At the rear of a delivery robot's base, one piece carries the docking contacts and rear sensors and holds the rear cover. Heights are from the floor, x from the middle.

- It stands between a bottom plate (top at 38 mm) and a deck (underside at 193). M4 screws come through both at x = ±25, 14 mm ahead of the panel's outer face.
- Charging block, 130 × 46, centred at height 100 on the outer face; two screws from inside at x = ±30. Its leads pass inward at x = −53.
- Camera at x = 0, height 158: M3 screws from inside, 24 apart; plug at its back.
- Two ultrasonic sensors at x = ±80, height 158: M3 screws from outside, 28 apart; plugs at their backs.
- Rear cover: M4 screws from outside at x = ±88, heights 80 and 122.
- Driven hard into its dock, the robot presses the block with 210 N.
- Indoors, damp mopping; 1,500 a year.

Everything mounts on one upright face held at top and bottom, so a channel does it: a web 210 mm wide and 155 high, with two flanges 23 deep pointing forward. I cut it by laser from 2 mm galvanised sheet and bend it twice. The zinc covers damp mopping, and 1,500 a year does not call for a die.

The dock's push at height 100 bends the web with 210 × 62 × 93 / 155 = 7.8 N m. Across the cable window and screw holes, about 183 mm of width remains, which gives 64 N/mm². The standard sets no minimum yield for DX51D, but in practice it lies above 140.

A 2 mm sheet holds too little thread, so clinch nuts take every screw that enters the panel: M4 in the flanges and for the cover, M3 for the ultrasonic sensors. The block takes tapping screws and the camera has threads of its own, so both get plain holes.

Three 15 × 9 mm windows pass the sensor plugs. One of 18 × 36 passes both charging leads.

The part in build123d (millimetres):

```python
"""Rear panel."""

from functools import cache
from build123d import *

CLEAR = {3: 3.4, 4: 4.5, 5: 5.5, 6: 6.6}
SHEET = 2  # galvanised brackets
CLINCH = {3: (4.2, 6.3, 1.5), 4: (5.4, 7.9, 2), 5: (6.4, 8.7, 2), 6: (8.7, 11, 4)}  # self-clinching nuts: hole, body, height
PLATE_Z = 34
PLATE_T = 4
DECK_Z = 193
PLATE_TOP = PLATE_Z + PLATE_T
PANEL_Y, PANEL_FLANGE, PANEL_SCREW = 247, 23, (25, 233)  # outer face, behind the robot's middle; depth of the flanges; x and y of their screws, from the same middle
REAR_W = 210
TAIL_SCREWS = [(88, 80), (88, 122)]
CHARGER_Z = 100
CHARGER_BOSS = 30
STRIP_L = 110
CAMERA_HOLES = 24
CAMERA_WAY = (15, 9, 2)
SENSOR_Z = 158
SONAR_X = 80
SONAR_HOLES = 28
SIDES = (1, -1)


def pair(*spots):
    """Each spot and its twin across the centre line."""
    return [(s * x, y) for x, y in spots for s in SIDES]


def shifted(spots, at):
    return [(at[0] + x, at[1] + y) for x, y in spots]


def level(z):
    return Plane.XY.offset(z)


def across(y):
    """The upright plane at y, with x and z as its axes; it faces the front."""
    return Plane.XZ.offset(-y)


def rounded(size, spots=((0, 0),), grow=0):
    with BuildSketch() as sketch:
        with Locations(*spots):
            RectangleRounded(size[0] + 2 * grow, size[1] + 2 * grow, size[2] + grow)
    return sketch.sketch


def polygon(points):
    with BuildSketch() as sketch:
        with BuildLine():
            Polyline(*points, close=True)
        make_face()
    return sketch.sketch


def folded(points, t, radius=None):
    """Section of a strip of thickness t along a centre line; its inner bend radius is t unless given."""
    line, radius = [Vector(*p) for p in points], radius or t
    ways = [(b - a).normalized() for a, b in zip(line, line[1:])]
    lefts = [Vector(-w.Y, w.X) for w in ways]
    mitres = [lefts[0], *((a + b) / (1 + a.dot(b)) for a, b in zip(lefts, lefts[1:])), lefts[-1]]
    faces = {s: [p + m * (s * t / 2) for p, m in zip(line, mitres)] for s in SIDES}
    with BuildSketch() as sketch:
        add(polygon(faces[1] + faces[-1][::-1]))
        for s in SIDES:
            for point, a, b in zip(faces[s][1:], ways, ways[1:]):
                fillet(sketch.vertices().sort_by_distance(point)[0], radius if a.cross(b).Z * s > 0 else radius + t)
    return sketch.sketch


def holes(plane, spots, d, depth):
    """Round holes that reach depth to each side of the plane."""
    with Locations(*[plane.location * Pos(*spot) for spot in spots]):
        Cylinder(d / 2, 2 * depth, mode=Mode.SUBTRACT)


def windows(plane, spots, size, depth):
    extrude(plane * rounded(size, spots), depth, both=True, mode=Mode.SUBTRACT)


def end_panel(width):
    """A channel that stands between bottom plate and deck; its outer face lies on y = 0."""
    low, high = PLATE_TOP + SHEET / 2, DECK_Z - SHEET / 2
    extrude(Plane.YZ * folded([(-PANEL_FLANGE, low), (-SHEET / 2, low), (-SHEET / 2, high), (-PANEL_FLANGE, high)], SHEET), width / 2, both=True)
    holes(level(0), pair((PANEL_SCREW[0], PANEL_SCREW[1] - PANEL_Y)), CLINCH[4][0], DECK_Z)


@cache
def make_rear_panel():
    with BuildPart() as panel:
        end_panel(REAR_W)
        holes(across(0), pair(*TAIL_SCREWS), CLINCH[4][0], SHEET)
        holes(across(0), pair((CHARGER_BOSS, CHARGER_Z)), CLEAR[4], SHEET)
        holes(across(0), pair((CAMERA_HOLES / 2, SENSOR_Z)), CLEAR[3], SHEET)
        holes(across(0), pair(*shifted(pair((SONAR_HOLES / 2, 0)), (SONAR_X, SENSOR_Z))), CLINCH[3][0], SHEET)
        windows(across(0), [(0, SENSOR_Z), *pair((SONAR_X, SENSOR_Z))], CAMERA_WAY, SHEET)
        windows(across(0), [(2 - STRIP_L / 2, CHARGER_Z)], (18, 36, 4), SHEET)
    return panel.part


result = make_rear_panel()
```
